Two orbiting discs, working opposite each other, turn the outer ring of a robot reducer. Design the disc; 6,000 are needed a year.

The ring holds sixty loose pins of 10 mm on a 336 mm circle. One orbit must move the ring on by one pin. Three cranks at radius 123 mm, at 0, 120 and 240 degrees, carry each disc round an orbit of 2.2 mm radius. Their rollers are 16 mm long and run directly in the disc, on a 52 mm track.

Three fixed posts pass through, centred at 60, 180 and 300 degrees. They span radius 82 to 143 and 64 degrees, with 12 mm corners. A fixed tube of 118 mm stands in the middle. Both discs share a height of 38 mm.

Each takes 3,920 N m when the arm speeds up, and 7,850 in an emergency stop. Play against the pins counts directly as lost motion. The assembler must be able to tell that the discs lie right. Everything runs in oil.

One pin per orbit means 59 lobes against 60 pins. Lobes and crank bores are both rolling tracks, so the disc is 100Cr6, hardened through. It is forged with its openings; lobes and bores are then ground in one holding, so that they stay true to each other.

Each disc is 18.8 mm thick. Two of them with a 0.1 mm gap leave 0.3 of the height free.

The post openings are 3 mm larger all round, for an orbit of 2.2. Over them the rim is about 14 mm thick at a lobe's root, and about 11 over the crank bores. The centre bore of 126 mm keeps 1.8 mm from the tube.

The lobes have 0.005 mm of play. Their roots are relieved, which gives the wheel its run-out and holds oil.

The lobes start a quarter pitch off the crank. So the same disc, turned over, runs opposite, and one shape does for both. An 8 mm gauge pin passes both timing holes only when they lie right.

The part in CadQuery (millimetres):

```python
"""Cycloid disc."""

from math import acos, asin, atan2, cos, degrees, hypot, pi, radians, sin, tan
import cadquery as cq

MODULE = 2
CENTRE_TEETH = 78
CRANK_TEETH = 45
CRANKS = 3
CRANK_R = MODULE * (CENTRE_TEETH + CRANK_TEETH) / 2
PINS, PIN_D, PIN_CIRCLE, THROW = 60, 10, 336, 2.2
LOBES = PINS - 1
LOBE_PLAY = 0.005
ROOT_D = 8.5  # the roots between the lobes are relieved: they hold oil, and the grinding wheel runs out in them
CAGE_OD = 52
RACE_LEAD_IN = 0.8  # on eccentrics and disc bores, beyond the rollers' ends
POST_IN, POST_OUT, POST_SPAN, POST_CORNER = 82, 143, 64, 12
POST_ANGLES = [(k + 0.5) * 360 / CRANKS for k in range(CRANKS)]
DISC_T = 18.8
DISC_BORE = 126
POST_ROOM = 3  # round each post, for the orbit
OIL_HOLE_D, OIL_HOLE_R, OIL_HOLE_ANGLE = 6.6, 143, 18
TIMING_D, TIMING_AT = 8, (80, -THROW)


def polar(r, angle):
    return r * cos(radians(angle)), r * sin(radians(angle))


def spun(point, angle):
    return polar(hypot(*point), degrees(atan2(point[1], point[0])) + angle)


def evenly(count, start=0):
    return [start + 360 * k / count for k in range(count)]


CRANK_AT = [polar(CRANK_R, a) for a in evenly(CRANKS)]
OIL_HOLE_AT = [polar(OIL_HOLE_R, a + side * OIL_HOLE_ANGLE) for a in evenly(CRANKS) for side in (-1, 1)]


def kidney(r_in, r_out, span, corner, height, grow=0):
    """A ring sector about +x with round corners."""
    r_in, r_out = r_in - grow, r_out + grow
    half_in, half_out = [span / 2 + degrees(asin(grow / r)) for r in (r_in, r_out)]
    return (
        cq.Workplane("XY")
        .moveTo(*polar(r_in, -half_in))
        .lineTo(*polar(r_out, -half_out))
        .threePointArc((r_out, 0), polar(r_out, half_out))
        .lineTo(*polar(r_in, half_in))
        .threePointArc((r_in, 0), polar(r_in, -half_in))
        .close()
        .extrude(height)
        .edges("|Z")
        .fillet(corner + grow)
    )


LOBE_ROOT = -90 / LOBES  # a quarter lobe off the crank, so that the same disc, turned over, runs opposite
SHORTENING = PINS * THROW / (PIN_CIRCLE / 2)
FLANK_FROM = degrees(acos((1 + PINS * SHORTENING ** 2) / (SHORTENING * (PINS + 1))))  # the phase at which the cycloid turns convex


def lobe_normal(phase):
    t = radians(phase / LOBES)
    return atan2(sin(t) - SHORTENING * sin(PINS * t), cos(t) - SHORTENING * cos(PINS * t))


def lobe_point(phase):
    """The cycloid. The phase runs from 0 in a root on +x to 360 in the next."""
    t, normal, inset = radians(phase / LOBES), lobe_normal(phase), PIN_D / 2 + LOBE_PLAY
    return (PIN_CIRCLE / 2 * cos(t) - THROW * cos(PINS * t) - inset * cos(normal),
            PIN_CIRCLE / 2 * sin(t) - THROW * sin(PINS * t) - inset * sin(normal))


def lobe_root():
    """Below its convex part a flank runs straight into the root's round: the radius of that round's centre, and where the two meet."""
    (x, y), normal = lobe_point(FLANK_FROM), lobe_normal(FLANK_FROM)
    centre = x + y * tan(normal) + ROOT_D / 2 / cos(normal)
    return centre, (centre - ROOT_D / 2 * cos(normal), -ROOT_D / 2 * sin(normal))


def lobe_outline():
    """The disc's eccentric points along +y."""
    centre, (x, y) = lobe_root()
    root = [(x, -y), (centre - ROOT_D / 2, 0), (x, y)]
    crest = [lobe_point(180 - (180 - FLANK_FROM) * cos(pi * k / 20)) for k in range(21)]
    outline = cq.Workplane("XY").moveTo(*spun(root[0], LOBE_ROOT))
    for a in evenly(LOBES, LOBE_ROOT):
        hollow, top = [spun(point, a) for point in root], [spun(point, a) for point in crest]
        outline = (
            outline.threePointArc(hollow[1], hollow[2])
            .lineTo(*top[0])
            .spline(top[1:], includeCurrent=True)
            .lineTo(*spun(root[0], a + 360 / LOBES))
        )
    return outline.close()


disc = lobe_outline().extrude(DISC_T)
post_window = kidney(POST_IN, POST_OUT, POST_SPAN, POST_CORNER, DISC_T, POST_ROOM)
for angle in POST_ANGLES:
    disc = disc.cut(post_window.rotate((0, 0, 0), (0, 0, 1), angle))

disc = (
    disc.faces(">Z")
    .workplane(origin=(0, 0, DISC_T))
    .hole(DISC_BORE)
    .pushPoints(CRANK_AT)
    .hole(CAGE_OD)
    .pushPoints(OIL_HOLE_AT)
    .hole(OIL_HOLE_D)
    .pushPoints([TIMING_AT])
    .hole(TIMING_D)
)
disc = (
    disc.edges("%CIRCLE")
    .filter(lambda e: abs(e.radius() - CAGE_OD / 2) < 1e-4)
    .chamfer(RACE_LEAD_IN)
)

result = disc
```
